In a lens's autofocus drive, one gear must slip when a hand turns the focus against the camera's motor.

- It is driven by a stainless pinion of 12 teeth, module 0.3, 20°, profile shift +0.3, with teeth 1.4 mm wide. The shafts are 4.8 mm apart.
- It turns on a stainless hub, 2.95 mm across, between the hub's 4.8 mm flange and a disc spring 4.75 mm across.
- The spring presses with about 30 N. The wheel slips at 11 N mm, and must do so smoothly for years without seizing.
- The hub's position is set at assembly and leaves up to 1.1 mm for the wheel.
- The pocket round it is 6.8 mm wide.
- The shop's only gear hob is module 0.3.
- 20,000 a year.

Stainless rubbing on stainless tends to gall, so the wheel is brass, C360, which also cuts cleanly.

At 4.8 mm between shafts and module 0.3, the pair has 2 × 4.8/0.3 = 32 teeth, which leaves 20 for the wheel. Its profile shift is −0.3, to balance the pinion's +0.3 at that distance. The tips are then 6.42 mm across, 0.19 mm clear of the pocket on each side.

It is 1.0 mm thick, so it fits the gap and lies within the pinion's face. At the slip torque the teeth carry 11/3 = 3.7 N, little for that width.

The 3.0 mm bore gives 0.05 mm of play on the hub. Both faces are plain, because they are the friction surfaces. The blank is turned and reamed, hobbed right through and tumbled.

The model, in CadQuery:

```python
"""Clutch wheel."""

import math
import cadquery as cq

MODULE, SHIFT, BACKLASH = 0.3, 0.3, 0.04
WHEEL_TEETH = 20
WHEEL_Z = (2, 3)
WHEEL_BORE = 3


def polar(r, angle):
    return r * math.cos(math.radians(angle)), r * math.sin(math.radians(angle))


def gear(teeth, shift, z0, z1):
    """Involute teeth of 20 degrees, one of them on +x."""
    pitch, alpha = MODULE * teeth / 2, math.radians(20)
    root, tip, base = pitch + MODULE * (shift - 1.25), pitch + MODULE * (shift + 1), pitch * math.cos(alpha)
    involute = lambda a: math.tan(a) - a
    half = lambda r: math.degrees((math.pi / 2 + 2 * shift * math.tan(alpha) - BACKLASH / MODULE) / teeth + involute(alpha) - involute(math.acos(min(base / r, 1))))
    wheel = cq.Workplane("XY", origin=(0, 0, z0)).moveTo(*polar(root, -half(root)))
    for i in range(teeth):
        angle = 360 * i / teeth
        rise, fall = ([polar(r, angle + side * half(r)) for r in (root, (root + tip) / 2, tip)] for side in (-1, 1))
        if i > 0:
            wheel = wheel.lineTo(*rise[0])
        wheel = wheel.threePointArc(rise[1], rise[2]).lineTo(*fall[2]).threePointArc(fall[1], fall[0])
    return wheel.close().extrude(z1 - z0)


result = gear(WHEEL_TEETH, -SHIFT, *WHEEL_Z).faces(">Z").workplane().hole(WHEEL_BORE)
```
